The antenna mast of an underwater vehicle is held, and its 4 mm cable led into the dry hull, by a single stem; 100 are needed a year. From the hull's axis, the housing's outer flat lies at 66 mm and its inner wall at 56 mm, with a 14 mm smooth bore between them. The housing is hard-anodised aluminium and carries zinc anodes. A nut inside bears on a seat at 52 mm. The mast above has a recess 18.4 mm across and 3.1 mm deep, then a 10.2 mm hole up to 81.2 mm. Outside is sea water at 3 MPa. Flow pushes the mast sideways with up to 90 N, 65 mm above the flat, and its foot is 26 mm wide.

One turned piece does three jobs: bolt, seal and cable gland. It sits in sea water beside a resin mast, so I choose 316, passivated. The thread end, seal groove and bore are cut from one side, the mast's spigot from the other.

The side load tips the mast about the edge of its foot, so the stem sees 90 × 65/13 = 450 N. An M10 thread bored to 5.5 mm keeps about 28 mm², which makes 16 MPa. The bore leaves 0.75 mm round the cable for potting.

In the housing the stem is 13.84 mm across. An O-ring of 1.5 mm cord lies in a groove 11.7 mm at its floor and is squeezed by 23%. The head, 18 mm across and 3 mm thick, stops on the flat, so the sea's push lands there. Above it a plain 10 mm spigot, 12 mm long, is bonded into the mast.

The model, in OpenSCAD:

```openscad
// Mast stem. A hollow M10 penetrator; the cable is potted in its bore.

$fn = 96;

MAST_SEAT = 66;
TAIL_BORE_R = 56;
PORT_THREAD = 10;
STEM_D = 14;
STEM_BORE = 5.5;
STEM_HEAD = [18, 3];
STEM_ENDS = [44, 81];
COAT_PLAY = 0.16;  // on the diameter; leaves room for the hard anodising in the housing's bore
SMALL_GROOVE = [1.15, 2, 4];

function groove(top_r, floor_r, start, width) =
    [[top_r, start], [floor_r, start], [floor_r, start + width], [top_r, start + width]];

STEM_R = (STEM_D - COAT_PLAY) / 2;
STEM_SHOULDER = TAIL_BORE_R + 0.5;
STEM_OUTSIDE = concat(
    [
        [PORT_THREAD / 2 - 1, STEM_ENDS[0]],
        [PORT_THREAD / 2, STEM_ENDS[0] + 1],
        [PORT_THREAD / 2, STEM_SHOULDER],
        [STEM_R - 0.5, STEM_SHOULDER],
        [STEM_R, STEM_SHOULDER + 1]
    ],
    groove(STEM_R, STEM_D / 2 - SMALL_GROOVE[0], MAST_SEAT - SMALL_GROOVE[2] - SMALL_GROOVE[1], SMALL_GROOVE[1]),
    [
        [STEM_R, MAST_SEAT],
        [STEM_HEAD[0] / 2, MAST_SEAT],
        [STEM_HEAD[0] / 2, MAST_SEAT + STEM_HEAD[1]],
        [PORT_THREAD / 2, MAST_SEAT + STEM_HEAD[1]],
        [PORT_THREAD / 2, STEM_ENDS[1] - 0.5],
        [PORT_THREAD / 2 - 0.5, STEM_ENDS[1]]
    ]
);

module stem() {
    rotate_extrude()
        polygon(concat(
            [[STEM_BORE / 2, STEM_ENDS[0]]],
            STEM_OUTSIDE,
            [[STEM_BORE / 2, STEM_ENDS[1]]]
        ));
}

stem();
```
